- Closes the left side of a walking robot's trunk and carries its hip, knee drive and leg spring. Datum: hip axis at the frame's face; x forward, y up, z outward, mm.
- Frame: M4 inserts at (−8.5, −29), (6.5, −29), (−8.5, 74), (6.5, 74), (−13.5, 22.5). Pegs 3 × 2 at (−1, −29) and (−1, 74), spacing ±0.4.
- Bearings 25 × 32 × 4 at y 0 and 45.
- Thigh turns within z 12.5 to 39.5; the leg's sprung bar, 30 and more from the hip axis, within z 8.5 to 43.5. Beyond the thigh the 3 mm hip pin needs a 4.5 mm bush and an encoder on screws at (±4, 10).
- Thigh screws, 11 from the axis, reached at −15, 38, 195 and 248 degrees.
- Knee cord, z 20, from (14, 45) to (−2, 0): 429 N.
- Spring line through the hip, rising rearward at 30 degrees, z 26. Its load cell's face is 60 along it, with M5 screws 67 and 82 above it. Load 187 N, 75 mm from the screws.
- Two a year.

The spring's load cell sets the strength: 187 N at 75 mm twists its mount with 14 Nm. I print the plate solid in ABS and bore the bearing seats afterwards.

The plate is 5 mm thick, enough for a 4 mm bearing and a lip behind it. The ear for the cell is 10 mm thick. A wedge thickens its root under the screw heads, and a rib stands between them.

A 6.5 mm shelf reaches out over the leg and carries a 4 mm outrigger for the hip pin's bush. The shelf has a window for the knee cord. Where the outrigger would cover a thigh screw it is cut away 6.4 mm wide, so a driver goes straight in.

The pegs are 103 mm apart on a print, so only the lower one locates, in a 3.2 mm round hole. The upper one sits in a slot 4.2 mm long that points at it and only sets the angle. The M4 holes are 4.8 mm, so the screws don't fight the pegs.

The part in build123d (millimetres):

```python
"""Side plate left.

Z runs from the robot's middle to its right: the frame's face lies at z = -50 here, and outward is negative.
The plate is built as the right one, at positive z, and mirrored at the end.
"""

import math
from functools import cache
from build123d import *

LEG_Z = 76  # leg plane from the middle
SPOOL_Y = 45  # knee servo above the hip
RIGHT, LEFT = 1, -1
POSE = {RIGHT: (0, -55, 0, 20, 90), LEFT: (53, 17, 53, 73, 90)}  # segments from straight down, forward positive
BUSH_D = 4.5
FORK_IN, FORK_OUT = 9.5, 13.5  # cheeks of the outer link
CHEEK = FORK_OUT - FORK_IN
LEAD_IN = 0.3
CLEAR = {2: 2.4, 2.5: 2.7, 3: 3.4, 4: 4.5, 5: 5.5}
TAPPING_PILOT = 1.7
BEARING_D = 32
BEARING_W = 4
BEARING_LIP = 30.2
CELL_L, CELL = 80, 12.7
CELL_HOLES = (20, 35)  # from the middle: M5 at the fixed end, M4 at the free one
CELL_REACH = 29
FRAME_REAR, FRAME_FRONT, FRAME_BOTTOM, FRAME_TOP, FRAME_HALF = -19, 12.5, -41, 86, 50
CELL_ROWS = (-CELL_REACH, SPOOL_Y + CELL_REACH)
MIDDLE_Y = SPOOL_Y / 2
PLATE_T, PLATE_HALF = 5, 25
PLATE_FACE = FRAME_HALF + PLATE_T
PLATE_SCREWS = [(x, y) for y in CELL_ROWS for x in (-8.5, 6.5)] + [(-13.5, MIDDLE_Y)]
PLATE_SCREW_HOLE = 4.8  # M4, ISO 273 coarse, under the heads
PLATE_PEGS, PEG_D, PEG_L = [(-1, y) for y in CELL_ROWS], 3, 2
PEG_HOLE, PEG_DEPTH, PEG_FLOAT = PEG_D + 0.2, PEG_L + 0.6, 1  # the lower peg places the plate; the upper one clocks it, in a slot that takes up the prints' shrinkage
SHELF_LOW, SHELF_TOP = 17, 23.5
FLEXOR_WINDOW = (-1.5, 8.5)  # in the shelf; with the thigh far back the flexor lifts off the hip pin and moves rearward in it
OUTRIGGER_IN = LEG_Z + FORK_OUT + 1
OUTRIGGER_OUT = OUTRIGGER_IN + CHEEK
PLATE_SCREW_WAY = 8.2  # the screws behind the shelf and beside the ear go straight in
THIGH_SCREWS, THIGH_SCREW_R = (75, 285), 11
KEY_HOLES, KEY_HOLE_D = [pose[0] - 90 + angle for pose in POSE.values() for angle in THIGH_SCREWS], 6.4  # the thigh's screws go straight in through the outrigger
SPOOL_CORD_Z = 70
SPRING_SLOPE = 30
EAR_S, EAR_T, EAR_LOW, EAR_TOP, EAR_OUT = 60, 10, 58, 87, 83
EAR_RIB, EAR_RIB_W = 20, 5  # between the screw heads
EAR_ROOT, EAR_SHOULDER, EAR_ROOT_Z = 18, 6, LEG_Z - 5  # a wedge under the screw heads, since the spring twists the ear across its layers
SPRING_CELL_T = EAR_TOP - CELL_L / 2
THIGH_W = 15
HOLDER_W = 14
HOLDER_TAIL = 13
PAD_FROM = 7.4
PAD_H = 1.6
HOLDER_SCREWS = [(10, y) for y in (-4, 4)]
LOW = (Align.CENTER, Align.CENTER, Align.MIN)
UP, DOWN = (0, 0, 1), (0, 0, -1)


def polar(r, angle, about=(0, 0)):
    return about[0] + r * math.cos(math.radians(angle)), about[1] + r * math.sin(math.radians(angle))


def slant(s, t):
    """A point of the trunk from its place along and across the main spring."""
    return polar(t, 90 - SPRING_SLOPE, polar(s, 180 - SPRING_SLOPE))


def tangent(point, r, turn):
    """Where a line from the point touches the circle about the origin, on its left (1) or right (-1)."""
    return polar(r, math.degrees(math.atan2(point[1], point[0]) + turn * math.acos(r / math.hypot(*point))))


def block(xs, ys, zs, mode=Mode.ADD):
    with Locations((min(xs), min(ys), min(zs))):
        Box(*(abs(b - a) for a, b in (xs, ys, zs)), align=Align.MIN, mode=mode)


def boss(at, along, d, length, mode=Mode.ADD):
    with Locations(Plane(at, z_dir=along)):
        Cylinder(d / 2, length, align=LOW, mode=mode)


def sink(at, along, d, depth):
    """A 90 degree countersink or lead-in, d across at its mouth."""
    with Locations(Plane(at, z_dir=along)):
        Cone(d / 2, d / 2 - depth, depth, align=LOW, mode=Mode.SUBTRACT)


def bore(at, along, d, depth, lead=0):
    boss(at, along, d, depth, Mode.SUBTRACT)
    if lead:
        sink(at, along, d + 2 * lead, lead)


def holder_screws(x, y, angle):
    return [polar(across, angle + 90, polar(along, angle, (x, y))) for along, across in HOLDER_SCREWS]


def holder_pilots(x, y, angle, face, depth=CHEEK):
    for spot in holder_screws(x, y, angle):
        bore((*spot, face), DOWN, TAPPING_PILOT, depth)


def holder_seat(x, y, angle, face, depth=CHEEK):
    with Locations(Location((*polar(PAD_FROM, angle, (x, y)), face), (0, 0, angle))):
        Box(HOLDER_TAIL - PAD_FROM, HOLDER_W, PAD_H, align=(Align.MIN, Align.CENTER, Align.MIN))
    holder_pilots(x, y, angle, face + PAD_H, depth + PAD_H)


@cache
def make_side_plate_right():
    outline = [(FRAME_REAR, FRAME_BOTTOM), (FRAME_FRONT, FRAME_BOTTOM), (PLATE_HALF, -2), (PLATE_HALF, SPOOL_Y + 2), (FRAME_FRONT, FRAME_TOP + 1),
               slant(EAR_S - 14, EAR_TOP), slant(EAR_S, EAR_TOP), slant(EAR_S, EAR_LOW + 4), (-PLATE_HALF, SPOOL_Y + 2), (-PLATE_HALF, 0)]
    corners = [(x, SHELF_LOW) for x in (-PLATE_HALF, PLATE_HALF)]
    along, across = Vector(*slant(1, 0)), Vector(*slant(0, 1))
    rib = [(0, 0), (EAR_RIB, 0), (0, EAR_OUT - PLATE_FACE - 2)]
    root = [(0, 0), (EAR_ROOT, 0), (EAR_SHOULDER, EAR_ROOT_Z - PLATE_FACE), (0, EAR_ROOT_Z - PLATE_FACE)]
    with BuildPart() as plate:
        for section, t, wide in ((rib, SPRING_CELL_T + sum(CELL_HOLES) / 2, EAR_RIB_W), (root, (EAR_LOW + EAR_TOP) / 2, EAR_TOP - EAR_LOW)):  # before the ear, and cut back to the plate's outline
            with BuildSketch(Plane((*slant(EAR_S - EAR_T, t), PLATE_FACE), x_dir=along * -1, z_dir=across * -1)):
                Polygon(*section, align=None)
            extrude(amount=wide / 2, both=True)
        with BuildSketch(Plane.XY.offset(FRAME_HALF)) as side:
            Polygon(*outline, align=None)
        extrude(amount=EAR_OUT - FRAME_HALF, mode=Mode.INTERSECT)
        extrude(side.sketch, amount=PLATE_T)
        block((-PLATE_HALF, PLATE_HALF), (SHELF_LOW, SHELF_TOP), (PLATE_FACE, OUTRIGGER_OUT))
        with BuildSketch(Plane.XY.offset(OUTRIGGER_IN)):  # outrigger for the outer end of the hip pin
            Polygon(corners[0], tangent(corners[0], THIGH_W / 2, 1), tangent(corners[1], THIGH_W / 2, -1), corners[1], align=None)
            Circle(THIGH_W / 2)
        extrude(amount=CHEEK)
        for s, top in ((EAR_S, EAR_OUT), (EAR_S + 1, LEG_Z - CELL / 2 - 0.1)):  # ear for the spring's cell, and its ledge
            with BuildSketch(Plane.XY.offset(FRAME_HALF)):
                Polygon(slant(EAR_S - EAR_T, EAR_LOW), slant(EAR_S - EAR_T, EAR_TOP), slant(s, EAR_TOP), slant(s, EAR_LOW), align=None)
            extrude(amount=top - FRAME_HALF)
        block((-PLATE_HALF, PLATE_HALF), (slant(EAR_S, EAR_TOP)[1] - 0.8, 2 * FRAME_TOP), (FRAME_HALF, EAR_OUT), Mode.SUBTRACT)  # blunts the top corner
        for hole in CELL_HOLES:
            bore((*slant(EAR_S, SPRING_CELL_T + hole), LEG_Z), along * -1, CLEAR[5], EAR_T)
        for y in (0, SPOOL_Y):
            bore((0, y, FRAME_HALF), UP, BEARING_D, BEARING_W, LEAD_IN)
            bore((0, y, FRAME_HALF), UP, BEARING_LIP, PLATE_T)
        for spot in PLATE_SCREWS:
            bore((*spot, FRAME_HALF), UP, PLATE_SCREW_HOLE, PLATE_T)
            bore((*spot, PLATE_FACE), UP, PLATE_SCREW_WAY, OUTRIGGER_OUT - PLATE_FACE)
        bore((*PLATE_PEGS[0], FRAME_HALF), UP, PEG_HOLE, PEG_DEPTH, LEAD_IN)
        with BuildSketch(Plane.XY.offset(FRAME_HALF)):  # slot for the upper peg, in line with the lower one
            with Locations(PLATE_PEGS[1]):
                SlotCenterToCenter(PEG_FLOAT, PEG_HOLE, rotation=90)
        extrude(amount=PEG_DEPTH, mode=Mode.SUBTRACT)
        chamfer(plate.edges(Select.LAST).group_by(Axis.Z)[0], LEAD_IN)
        x = PLATE_SCREWS[-1][0]
        block((x - 4.5, x + 4.5), (SHELF_LOW, SHELF_TOP), (PLATE_FACE, LEG_Z + 4), Mode.SUBTRACT)
        block(FLEXOR_WINDOW, (SHELF_LOW, SHELF_TOP), (SPOOL_CORD_Z - 2.5, SPOOL_CORD_Z + 3.5), Mode.SUBTRACT)  # flexor cord
        bore((0, 0, OUTRIGGER_IN), UP, BUSH_D, CHEEK, LEAD_IN)
        holder_seat(0, 0, 90, OUTRIGGER_OUT)
        for angle in KEY_HOLES:
            bore((*polar(THIGH_SCREW_R, angle), OUTRIGGER_IN), UP, KEY_HOLE_D, CHEEK + PAD_H)
    return plate.part


result = mirror(make_side_plate_right(), Plane.XY)
```
